- Drives the joint gear of a powered hip or knee.
- Shaft: six splines to ISO 14, 6 × 13 × 16, centred on the 13 mm diameter.
- Along the shaft, a shoulder and a ball bearing's face leave 27 mm between them. Datum: the bearing's face, flush with a fixed lid.
- Gear to be driven: 54 teeth, module 2, 20°, 72 mm away, with teeth from 1 to 17 mm above the datum.
- It must pass out through a 42 mm bore together with the shaft.
- Torque on the shaft: 57 N m at peak, both ways.
- Greased, in a closed gear space.
- 40 needed a year.

With 3:1 at 72 mm the pinion gets 18 teeth and a tip diameter of 40 mm, which just passes the 42 mm bore.

At peak the tooth force is 57 N m / 18 mm = about 3.15 kN. Over 16 mm of contact, with a form factor of 0.31, the root sees about 320 MPa. That calls for hardened teeth, so the blank is turned, broached and hobbed in 16MnCr5, then case-hardened, and the bore is ground.

The teeth are 17.3 mm long and overlap the wheel at both ends. Beyond them a 26 mm hub fills the space up to the shaft's shoulder; it is smaller than the 31 mm root circle, so the hob runs out freely. A short nose at the other end keeps the teeth off the lid. The whole is 26.8 mm long, which leaves 0.2 mm of end play. About 7.5 mm of steel stays between splines and tooth roots.

CAD program (CadQuery, mm):

```python
"""Pinion. z = 0 lies 14 mm above the bearing's face."""

import math
import cadquery as cq

LEAD_IN = 0.5
END_PLAY = 0.1
FORK = 14  # half the gap between a link's wall and its lid
TONGUE_OUT = 13
MODULE = 2
PINION_TEETH = 18
BACKLASH = 0.08
PINION_FACE, PINION_HUB, PINION_NOSE, PINION_END = (-13.3, 4), 26, 22, 2 * END_PLAY - FORK
SPLINES = 6
SHAFT = 13
SPLINE_D = 16
SPLINE_WIDTH = 3.5


def polar(r, angle, x=0, y=0):
    return x + r * math.cos(math.radians(angle)), y + r * math.sin(math.radians(angle))


def gear(teeth, z0, z1):
    """Involute teeth of 20 degrees, the first on +X; the hob's root fillets are left out"""
    pitch_r, pressure = MODULE * teeth / 2, math.radians(20)
    base, tip, root = pitch_r * math.cos(pressure), pitch_r + MODULE, pitch_r - 1.25 * MODULE
    middle = (base + tip) / 2

    def involute(a):
        return math.tan(a) - a

    def half(r):
        return math.degrees(
            (math.pi * MODULE / 2 - BACKLASH) / 2 / pitch_r
            + involute(pressure)
            - involute(math.acos(min(base / r, 1)))
        )

    profile = cq.Workplane("XY", origin=(0, 0, z0)).moveTo(*polar(root, -half(root)))
    for k in range(teeth):
        a = k * 360 / teeth
        if k:
            profile = profile.lineTo(*polar(root, a - half(root)))
        profile = (
            profile.lineTo(*polar(base, a - half(base)))
            .threePointArc(polar(middle, a - half(middle)), polar(tip, a - half(tip)))
            .lineTo(*polar(tip, a + half(tip)))
            .threePointArc(polar(middle, a + half(middle)), polar(base, a + half(base)))
            .lineTo(*polar(root, a + half(root)))
        )
    return profile.close().extrude(z1 - z0)


def spline_corners():
    """The six grooves of the hub."""
    half, tip = SPLINE_WIDTH / 2, SPLINE_D / 2
    rib = [(tip, -half), (tip, half), (half / math.tan(math.pi / SPLINES), half)]
    return [polar(y, a + 90, *polar(x, a)) for a in range(0, 360, 360 // SPLINES) for x, y in rib]


hub = (
    cq.Workplane("XY", origin=(0, 0, PINION_FACE[1]))
    .circle(PINION_HUB / 2)
    .extrude(TONGUE_OUT - PINION_FACE[1])
)
nose = (
    cq.Workplane("XY", origin=(0, 0, PINION_END))
    .circle(PINION_NOSE / 2)
    .extrude(PINION_FACE[0] - PINION_END)
)
grooves = (
    cq.Workplane("XY", origin=(0, 0, PINION_END))
    .polyline(spline_corners())
    .close()
    .extrude(TONGUE_OUT - PINION_END)
)

result = (
    gear(PINION_TEETH, *PINION_FACE)
    .union(hub)
    .union(nose)
    .faces(">Z")
    .workplane(origin=(0, 0, TONGUE_OUT))
    .hole(SHAFT)
    .faces(">Z")
    .edges(cq.selectors.RadiusNthSelector(0))
    .chamfer(LEAD_IN)
    .cut(grooves)
)
```
